On each side of a pipe crawler, a row of spur gears in a greased pocket links three wheel axles, and this gear sits on an axle and meshes with 38-tooth idlers of module 1.25, 20 degree pressure angle, whose centres are 47.5 mm away. Measured outward from the pocket's floor, the axle's 16 mm shoulder ends at 1.3 mm, the idlers' teeth run from 1.5 to 9 mm, and a 12 x 24 x 6 bearing starts at 9.5 mm, with an inner ring 15.8 mm across and an outer ring that begins at 20.2 mm; the axle is 12 mm thick with a 4 x 4 x 8 key standing 1.6 mm proud, and the pocket's radius is 26 mm. It turns at 35 rpm under at most 5 Nm, and 2,400 are needed a year.

The centre distance settles the teeth: 2 x 47.5 / 1.25 - 38 = 38. The tips then reach a radius of 25 mm, 1 mm inside the pocket.

At 5 Nm a tooth carries 5 / 0.02375 = 211 N, or about 59 MPa in bending over the 7.5 mm face. Wear in a gear that nobody greases again matters more, so I take 42CrMo4, turned and hobbed, with the bore ground after hardening. The key bears 833 N / (1.6 x 4 mm) = 130 MPa, which this steel carries.

An 18.5 mm collar stands 0.5 mm out of the outer face. It touches the bearing's inner ring and stays clear of the outer one.

Eight 8.5 mm holes lighten the disc and let grease through. They leave 3.6 mm under the tooth roots, and the keyway lies between two of them, where the web is thickest.

The part in FreeCAD (millimetres):

```python
"""Axle gear. z runs outward from the crawler's centre plane; the pocket's floor lies at z = 33.5."""

import FreeCAD as App
import Part
from FreeCAD import Vector
from math import acos, cos, pi, radians, sin, tan

LEAD_IN = 0.4
HULL_Y = 43
GEAR_MODULE = 1.25
GEAR_TEETH = 38
GEAR_FROM = 35
GEAR_TO = 42.5
GEAR_HOLE_D = 8.5
AXLE_D = 12


def circle_of(radius, count, start=0):
    return [(radius * cos(a), radius * sin(a)) for a in (radians(start + 360 * k / count) for k in range(count))]


def bore(d, z0, z1):
    """A bore from z0 to z1; its open corners are chamfered."""
    r = d / 2
    return [
        Part.makeCylinder(r, z1 - z0, Vector(0, 0, z0)),
        Part.makeCone(r + LEAD_IN, r, LEAD_IN, Vector(0, 0, z0)),
        Part.makeCone(r, r + LEAD_IN, LEAD_IN, Vector(0, 0, z1 - LEAD_IN)),
    ]


def keyway_top(d, width):
    return d / 2 + 0.4 * width + 0.2


def keyway(d, width):
    """DIN 6885 way through a hub."""
    return Part.makeBox(keyway_top(d, width), width, 400, Vector(0, -width / 2, -200))


def toothed(module, teeth, z0, z1):
    return gear_outline(module, teeth, z0).extrude(Vector(0, 0, z1 - z0))


def flank(module, teeth, backlash):
    """(radius, half angle) along a 20 degree involute tooth: root, start of the involute, middle, tip."""
    pitch_r, pressure = module * teeth / 2, radians(20)
    base, root, tip = pitch_r * cos(pressure), pitch_r - 1.25 * module, pitch_r + module

    def half_angle(r):
        roll = acos(min(base / r, 1))
        return (pi * module / 2 - backlash) / (2 * pitch_r) + tan(pressure) - pressure - tan(roll) + roll

    start = max(base, root)
    return [(r, half_angle(r)) for r in (root, start, (start + tip) / 2, tip)]


def gear_outline(module, teeth, z):
    points, edges = flank(module, teeth, 0.08 * module), []
    for k in range(teeth):
        rise, fall, following = (
            [Vector(r * cos(2 * pi * n / teeth + way * a), r * sin(2 * pi * n / teeth + way * a), z) for r, a in points]
            for n, way in ((k, -1), (k, 1), ((k + 1) % teeth, -1)))
        edges += [
            Part.LineSegment(rise[0], rise[1]).toShape(),
            Part.Arc(rise[1], rise[2], rise[3]).toShape(),
            Part.LineSegment(rise[3], fall[3]).toShape(),
            Part.Arc(fall[3], fall[2], fall[1]).toShape(),
            Part.LineSegment(fall[1], fall[0]).toShape(),
            Part.LineSegment(fall[0], following[0]).toShape(),
        ]
    return Part.Face(Part.Wire(edges))


def drive_gear_disc():
    disc = toothed(GEAR_MODULE, GEAR_TEETH, GEAR_FROM, GEAR_TO)
    for x, y in circle_of(14.3, 8, 22.5):
        # lighten it and carry grease
        disc = disc.cut(Part.makeCylinder(GEAR_HOLE_D / 2, GEAR_TO - GEAR_FROM, Vector(x, y, GEAR_FROM)))
    return disc


gear = drive_gear_disc()
gear = gear.fuse(Part.makeCylinder(18.5 / 2, HULL_Y - GEAR_TO, Vector(0, 0, GEAR_TO))).removeSplitter()
for tool in bore(AXLE_D, GEAR_FROM, HULL_Y):
    gear = gear.cut(tool)
gear = gear.cut(keyway(AXLE_D, 4))

result = gear.removeSplitter()
Part.show(result)
```
